This beam joins a spraying drone's rear arms, cabin and battery bay. From its centre (x sideways, z up), octagonal arm stubs, 70 wide and 90 high with 12 mm corner cuts, start at x ±145 and head 41° rearward. On the front face two cabin beams have M5 threads at x ±104 and ±122, z ±27. Inside the beam, aluminium backing plates, 6 thick and 38 wide, go under their screws' heads. Cables and hoses need 25 mm ways: front face (±72, 17) and (±78, -17); both faces (±45, -14). The rear face takes M4 screws at x ±26 and ±80, z -22 and -4, and x ±5 and ±101, z -16 and -4; M5 at x ±119, z -12 and 14. Antennas stand on top at x ±112, with M3 screws 18 mm fore and aft and a 12 mm way between them for the lead. The floor's M4 screws are below, x ±75, 10 mm forward. Each arm lifts 441 N, 795 mm from its kink, outdoors. 5,000 a year.

The arms both bend and twist this beam, so it should be a closed tube. An extruded octagon of 6061-T6, 70 x 90 mm with a 2.5 mm wall, matches the arm stubs all round. Both ends are mitred at 20.5 degrees, half the arm's angle, and welded.

At the weld, 441 N gives 265 N m of bending and 230 N m of twist: 15 MPa and 8 MPa of shear, modest for welded aluminium. The bending peaks at 279 N m beside the cabin beams. Where the antenna holes thin the top wall, that makes about 20 MPa.

The cabin beams' screws sit inside the tube, so 10 mm holes in the rear wall let a driver reach them. These screws also take each arm's twist: 230 N m over the 54 mm between their rows is 4.3 kN, or 2.1 kN a screw. That would bend the bare 2.5 mm wall, so the backing plates must be in place first; they nest in the tube's corners and lead the pull into its top and bottom walls. The wall is too thin for threads, so the rear, top and bottom fixings have countersunk holes for flush rivet nuts. The cable ways are spread so that at least 8 mm of wall stays between them.

CAD program (CadQuery, mm):

```python
"""Rear crossbeam."""

import math
import cadquery as cq

CLEAR = {3: 3.4, 4: 4.5, 5: 5.5, 6: 6.6}  # ISO 273 medium
FLUSH_NUT = {3: (5, 9, 4), 4: (6, 10, 4.5), 5: (7, 12, 5.5)}  # countersunk rivet nuts: hole, length, thread
ARM_Z = 580
ARM_ANGLE = 41
KINK_X, BEAM_Y = 145, 215
BEAM_W = 70
BEAM_H = 90
BEAM_CORNER = 12
BEAM_WALL = 2.5
SIDE_X = 113
SIDE_PORTS = (18, 54)  # screw ports of the side beams' profile
ARM_WAY = (72, 17)
HOSE_WAY = (78, -17)
WAY_D = 25
ANTENNA_X, ANTENNA_SCREWS = 112, 36
FLOOR_SCREWS = (150, 410)
BATTERY_X = 53
BATTERY_Z = 585
BAY_SCREW_X = 119
BAY_SCREW_Z = (-12, 14)
TONGUE_X = 38
GUIDE_H = 30
GUIDE_SCREW_X = 10
GUIDE_Z, GUIDE_SCREWS = BATTERY_Z - ARM_Z - GUIDE_H / 2, [(GUIDE_SCREW_X, -6), (GUIDE_SCREW_X, 6)]
GUIDES = [(s * BATTERY_X + out * TONGUE_X, out) for s in (-1, 1) for out in (-1, 1)]
SIDES = (-1, 1)
HOLE_DEPTH = 4  # through one wall


def tan(degrees):
    return math.tan(math.radians(degrees))


def corners(size, at=(0, 0)):
    return [(at[0] + i * size[0] / 2, at[1] + j * size[1] / 2) for i in SIDES for j in SIDES]


def octagon_bar(w, h, c, r, half_length):
    """A bar along x with chamfered corners, their edges rounded."""
    bar = cq.Workplane("YZ").rect(w, h).extrude(half_length, both=True)
    return bar.edges("|X").chamfer(c).edges("|X").fillet(r)


def nut_holes(body, plane, points, size):
    """Countersunk holes for rivet nuts, drilled into the body from a plane."""
    d = FLUSH_NUT[size][0]
    return body.copyWorkplane(plane).pushPoints(points).cskHole(d, d + 1, 90, HOLE_DEPTH)


BEAM_PORTS = [p for s in SIDES for p in corners(SIDE_PORTS, (s * SIDE_X, 0))]
SOCKET_SCREWS, SOCKET_WAY = [(-27, -22), (27, -22), (-27, -4), (27, -4)], (BATTERY_X - 8, -14)

# Outward-facing workplanes on the beam's four sides
front = cq.Workplane("XZ", origin=(0, -BEAM_W / 2, 0))  # points are (x, z)
back = cq.Workplane("ZX", origin=(0, BEAM_W / 2, 0))  # points are (z, x)
top = cq.Workplane("XY", origin=(0, 0, BEAM_H / 2))  # points are (x, y)
bottom = cq.Workplane("YX", origin=(0, 0, -BEAM_H / 2))  # points are (y, x)

mitre = BEAM_W * tan(ARM_ANGLE / 2)
half_length = KINK_X + mitre

# Hollow profile with an even wall
inner_corner = BEAM_CORNER - BEAM_WALL * (2 - math.sqrt(2))
beam = octagon_bar(BEAM_W, BEAM_H, BEAM_CORNER, 4, half_length).cut(
    octagon_bar(BEAM_W - 2 * BEAM_WALL, BEAM_H - 2 * BEAM_WALL, inner_corner, 1.5, half_length)
)

# Mitred ends
beam = beam.intersect(
    cq.Workplane("XY")
    .polyline([
        (KINK_X + mitre, -BEAM_W),
        (KINK_X - mitre, BEAM_W),
        (-KINK_X + mitre, BEAM_W),
        (-KINK_X - mitre, -BEAM_W),
    ])
    .close()
    .extrude(BEAM_H, both=True)
)

# Screw ports and cable and hose ways
beam = (
    beam.copyWorkplane(front)
    .pushPoints(BEAM_PORTS)
    .hole(CLEAR[5], HOLE_DEPTH)
    .pushPoints([(s * x, z) for s in SIDES for x, z in (ARM_WAY, SOCKET_WAY, HOSE_WAY)])
    .hole(WAY_D, HOLE_DEPTH)
)
beam = (
    beam.copyWorkplane(back)
    .pushPoints([(z, x) for x, z in BEAM_PORTS])
    .hole(10, HOLE_DEPTH)  # for the driver
    .pushPoints([(SOCKET_WAY[1], s * SOCKET_WAY[0]) for s in SIDES])
    .hole(WAY_D, HOLE_DEPTH)
)

# Antennas and floor
beam = beam.copyWorkplane(top).pushPoints([(s * ANTENNA_X, 0) for s in SIDES]).hole(12, HOLE_DEPTH)
beam = nut_holes(beam, top, corners((2 * ANTENNA_X, ANTENNA_SCREWS)), 3)
beam = nut_holes(beam, bottom, [(FLOOR_SCREWS[1] / 2 - BEAM_Y, s * FLOOR_SCREWS[0] / 2) for s in SIDES], 4)

# Battery sockets, guides and bay
beam = nut_holes(beam, back, [(z, s * BATTERY_X + x) for s in SIDES for x, z in SOCKET_SCREWS], 4)
beam = nut_holes(beam, back, [(GUIDE_Z + z, x + out * dx) for x, out in GUIDES for dx, z in GUIDE_SCREWS], 4)
beam = nut_holes(beam, back, [(z, s * BAY_SCREW_X) for s in SIDES for z in BAY_SCREW_Z], 5)

result = beam
```
